Work to be engraved lies on a small table that moves front to back inside a box. Datum: the table's centre, on its underside.

- It rests on a block of 36 mm in x by 44 mm in y, and must stay fixed to it. Four button heads, 5.7 mm across and 1.65 mm high, stand up from the block at (±12, ±16). They are square to the axis; the table must be too.
- A card pad of the same outline is stuck on top and must lie flat.
- Work of up to 80 x 80 mm and 0.2 kg must be supported, also near an edge. Users hold light pieces down with rubber bands.
- The table travels 19 mm each way in y. The box's walls are at y = ±70.5 and x = ±71.5.
- With the pad off, the block's screws must come out without lifting the table first.
- 10,000 a year.

It is a flat piece with simple holes, so I laser-cut it from 2 mm red acrylic.

At 102 x 90 mm it holds the largest work with a margin, and at the end of travel 70.5 - 19 - 45 = 6.5 mm remain to the wall.

Four 5.9 mm holes fit over the screw heads with 0.2 mm of play, so the heads square the table while adhesive tape holds it to the block. The heads are lower than the sheet is thick, which keeps the pad flat, and the screws can be withdrawn through the holes.

The table overhangs the block by 33 mm at the sides. With 2 N spread along the edge it bends 2 x 33³ / (3 x 3,000 x 60) = 0.13 mm, which is small for an engraving.

Eight round notches of 3.2 mm, two on each edge and 10 mm from the corners, catch the rubber bands. The corners have a 4 mm radius.

The part in FreeCAD (millimetres):

```python
"""Table."""

import FreeCAD as App
import Part
from FreeCAD import Vector

POST_X = 12
POST_Y = 16
POSTS = [(x, y) for x in (-POST_X, POST_X) for y in (-POST_Y, POST_Y)]
TABLE, TABLE_R = (102, 90, 2), 4
TABLE_HOLE = 5.9
BAND_NOTCH_D, BAND_NOTCH_EDGE = 3.2, 10  # rubber bands that hold the work hook in here


def band_notch(x, y, seam_angle):
    notch = Part.makeCylinder(BAND_NOTCH_D / 2, TABLE[2])
    # the seam faces away from the table, so each notch stays one face
    notch.rotate(Vector(0, 0, 0), Vector(0, 0, 1), seam_angle)
    notch.translate(Vector(x, y, 0))
    return notch


table = Part.makeBox(*TABLE, Vector(-TABLE[0] / 2, -TABLE[1] / 2, 0))
corners = [e for e in table.Edges if abs(e.Length - TABLE[2]) < 1e-6]
table = table.makeFillet(TABLE_R, corners)

cuts = []
for sx in (-1, 1):
    for sy in (-1, 1):
        cuts.append(band_notch(sx * TABLE[0] / 2, sy * (TABLE[1] / 2 - BAND_NOTCH_EDGE), 0 if sx > 0 else 180))
        cuts.append(band_notch(sx * (TABLE[0] / 2 - BAND_NOTCH_EDGE), sy * TABLE[1] / 2, sy * 90))
for x, y in POSTS:
    cuts.append(Part.makeCylinder(TABLE_HOLE / 2, TABLE[2], Vector(x, y, 0)))

result = table.cut(cuts).removeSplitter()
Part.show(result)
```
